Each end of a small upright vessel, which parts liquid from vapour in a refrigeration circuit, must be closed for good. A tester has two vessels, so 480 closures are needed a year.

- The vessel is copper tube, 35 mm outside and 30 mm inside, cut square.
- The nearest port, a 1.7 mm hole, is centred 15 mm from the tube's end. Stay within 12 mm of the end inside.
- Outside, up to 8 mm is free beyond the tube's end, and nothing may stand out past its diameter.
- Pressure reaches 26 bar; the closure must survive 78 bar.
- It sees deep cold, refrigerants and ester oil, and must never leak.

Copper matches the tube, so both shrink alike in the cold and braze readily. The cap is round and small: I turn it from bar.

A plug 29.9 mm across enters the 30 mm bore by 8 mm, which leaves 0.05 mm all round for the braze to creep into. At 78 bar the end force is 7.8 × 707 = 5.5 kN. Over some 700 mm² of joint that is only 8 MPa of shear.

A head 4 mm thick and 34 mm across rests on the tube's end and sets the depth. It stays 0.5 mm inside the tube's outline all round. Head and plug together make a solid 12 mm disc, bent to about 15 MPa at 78 bar. A 0.5 mm lead-in on the plug eases assembly. The plug ends 7 mm short of the port's centre.

The part in build123d (millimetres):

```python
"""Separator cap."""

from build123d import *

BRAZE = 0.1  # a socket over its pipe
SEPARATOR = (35, 30)
CAP_T = 4
CAP_PLUG = 8


def turned(*profile):
    with BuildPart() as part:
        with BuildSketch(Plane.XZ):
            Polygon(*[(d / 2, z) for d, z in profile], align=None)
        revolve(axis=Axis.Z)
    return part.part


def cap(outside, seat, head=CAP_T):
    """The end of a vessel: its plug points to -z."""
    plug = seat - BRAZE
    return turned((0, -CAP_PLUG), (plug - 1, -CAP_PLUG), (plug, 0.5 - CAP_PLUG), (plug, 0), (outside - 1, 0), (outside - 1, head - 0.5), (outside - 2, head), (0, head))


result = cap(*SEPARATOR)
```
